There are only 8 mm between a bearing and a cover for this belt pulley, which bends a robot's wrist.

Measure outward from the face of the bearing's inner ring (5 mm bore, 6.9 mm outside). The steel shaft, whose shoulder backs that ring from behind, stands out 4.5 mm. It is 4.99 mm across, with a flat 0.5 mm deep and an M2.5 thread in its end. Round it, a fixed lip with a 9 mm hole stands 0.8 mm high. The belt is 3GT, 4 mm wide, and lies between 1.75 and 5.75 mm. The pulley has 20 teeth; the motor's pulley guides the belt's inner edge. Peak torque is 0.24 N m and reverses constantly, so no play can be allowed to develop. 1,000 a year.

A hub with a set screw beside the belt would not fit in 8 mm, so the pulley is clamped endways. It is 7 mm long and leaves 1 mm to the cover.

An M2.5 end screw with a washer presses the pulley's nose onto the bearing's inner ring. At 1 kN, friction there holds 0.15 × 1,000 N × 2.95 mm = 0.44 N m, against 0.24, so reversing torque doesn't work the joint loose. A D-shaped bore backs it up. The nose is 6.8 mm across, which keeps it on the inner ring, and 1.3 mm long, which lifts the teeth over the fixed lip. Washer and screw head sink into a counterbore 2.2 mm deep.

The teeth are 4.7 mm wide, with a 1 mm guide rim on the outer side. The part is turned from 6061 bar, its tooth gaps are milled and the D is broached; anodising resists wear.

The part in CadQuery (millimetres):

```python
"""J5 pulley. z = 0 is its outer end, toward the cover; z runs inward, and the nose meets the bearing's inner ring at z = 7."""

import math
import cadquery as cq

BELT_PITCH = 3
CORD_DEPTH = 0.38
GROOVE_D = 2
GROOVE_DEPTH = 1.2
EASE_D, EASE_DEPTH = 2.5, 0.7  # a second, shallow cut that eases the tooth tips
RIM, RIM_RISE, FLAT = 1, 2.2, 0.5
teeth, bore, face = 20, 5, 4.7
NOSE_D = 6.8
NOSE = 1.3
END_SINK_D = 8.5
END_SINK = 2.2
edge = 0.1

tip_d = 2 * (teeth * BELT_PITCH / math.tau - CORD_DEPTH)
rim_d = round(tip_d + 2 * RIM_RISE)
start, end = RIM, RIM + face
length = end + NOSE

# Guide rim, tooth face and nose, in that order along z
wheel = (
    cq.Workplane("XZ")
    .polyline([
        (bore / 2, 0),
        (rim_d / 2 - edge, 0),
        (rim_d / 2, edge),
        (rim_d / 2, start - edge),
        (rim_d / 2 - edge, start),
        (tip_d / 2, start),
        (tip_d / 2, end - edge),
        (tip_d / 2 - edge, end),
        (NOSE_D / 2, end),
        (NOSE_D / 2, length - edge),
        (NOSE_D / 2 - edge, length),
        (bore / 2, length),
    ])
    .close()
    .revolve(360, (0, 0), (0, 1))
)

# Flat of the D bore
flat = (
    cq.Workplane("XY")
    .center(bore / 2, 0)
    .rect(2 * FLAT, 2 * bore / 3)
    .extrude(length)
)
wheel = wheel.union(flat)

# Sink in the outer end
wheel = wheel.cut(cq.Workplane("XY").circle(END_SINK_D / 2).extrude(END_SINK))

# Tooth gaps
for d, depth in ((GROOVE_D, GROOVE_DEPTH), (EASE_D, EASE_DEPTH)):
    gaps = (
        cq.Workplane("XY", origin=(0, 0, start))
        .polarArray((tip_d + d) / 2 - depth, 180 / teeth, 360, teeth)
        .circle(d / 2)
        .extrude(face)
    )
    wheel = wheel.cut(gaps)

result = wheel
```
